- A screw that shuts a brake cylinder's air passage, and opens it for bleeding.
- Datum: the rim of the seat, 6 mm in diameter; heights run outwards.
- Seat: 118° cone with a 3 mm passage in its middle.
- Hole: M7 x 1, threaded from 2.5 mm up to the mouth at 12 mm.
- Pressure: 10 MPa, proof 15 MPa, no leak.
- Tightening: 8 N·m, 8 mm spanner.
- When loosened, fluid must leave through a nipple that takes a bleed hose.
- A rubber cap snaps onto the nipple: 5.5 mm lip, 6.4 mm room behind it, 9.3 mm deep from the spanner hexagon's top.
- Salt water outside, glycol fluid inside. 100,000 a year.

Metal on metal seals best here: a 118° cone on the tip wedges into the seat. Half a turn lifts it 0.5 mm. Fluid then passes round the tip, through a 1.5 mm cross hole and up a 2.5 mm bore.

Tightening sets the strength. 8 N·m gives about 8/(0.2 x 0.007) = 5.7 kN. The 5.4 mm stem, less its bore and cross hole, has about 16 mm², so it sees 360 MPa. I use 42CrMo4, hardened and zinc plated, and drill the cross hole through one wall only.

It is turned from 8 mm hexagon bar. The hexagon starts 4.5 mm above the hole's mouth, for the spanner. The nipple is 5 mm with a 6.5 mm bead, which holds both hose and cap, and ends 9 mm above the hexagon.

The model, in CadQuery:

```python
"""Bleeder."""

from math import cos, radians, tan
import cadquery as cq

SEAT_ANGLE = 118  # the cone on the tip, and its seat
BLEED_D = 7
BLEED_PITCH = 1
HEX_FROM, HEX_TO, BLEEDER_AF = 16.5, 21, 8
SEAT_D, STEM_D, TIP_D, THREAD_FROM, BLEEDER_L = BLEED_D - BLEED_PITCH, 5.4, 2.4, 4.5, 30
BLEEDER_STEM = [*[(d / 2, (d - SEAT_D) / 2 / tan(radians(SEAT_ANGLE / 2))) for d in (TIP_D, STEM_D)], (STEM_D / 2, THREAD_FROM - 0.8),
                (BLEED_D / 2, THREAD_FROM), (BLEED_D / 2, HEX_FROM), (BLEEDER_AF / 2, HEX_FROM), (BLEEDER_AF / 2 + 0.7, HEX_FROM + 0.4)]
NIPPLE = [(2.5, HEX_TO), (2.5, 24), (3.25, 25), (3.25, 26.5), (2.5, BLEEDER_L)]
BLEEDER_TOP = [(BLEEDER_AF / 2 + 0.7, HEX_TO - 0.4), (BLEEDER_AF / 2, HEX_TO), *NIPPLE]
BLEEDER_BORE, BLEEDER_BORE_END, CROSS_D, CROSS_Z = 2.5, 1.5, 1.5, 2.5


def turned(profile):
    """A body of revolution about z, from corners (r, z)."""
    return cq.Workplane("XZ").polyline(profile).close().revolve(360, (0, 0, 0), (0, 1, 0))


def point(d, angle=140):
    """The length of a drill's point."""
    return d / 2 / tan(radians(angle / 2))


def drilled(d, depth, angle=140):
    """A hole down from z = 0 that ends in the drill's point."""
    return turned([(0, 0), (d / 2, 0), (d / 2, -depth), (0, -depth - point(d, angle))])


hexagon = cq.Workplane("XY").polygon(6, BLEEDER_AF / cos(radians(30))).extrude(BLEEDER_L + 1, both=True)
bore = drilled(BLEEDER_BORE, BLEEDER_L - BLEEDER_BORE_END).translate((0, 0, BLEEDER_L))
# through one wall only, so that the stem bears the tightening
cross = cq.Workplane("XZ", origin=(0, 0, CROSS_Z)).circle(CROSS_D / 2).extrude(-BLEED_D)

result = (
    turned([(0, BLEEDER_STEM[0][1]), *BLEEDER_STEM, *BLEEDER_TOP, (0, BLEEDER_L)])
    .intersect(hexagon)
    .cut(bore)
    .cut(cross)
)
```
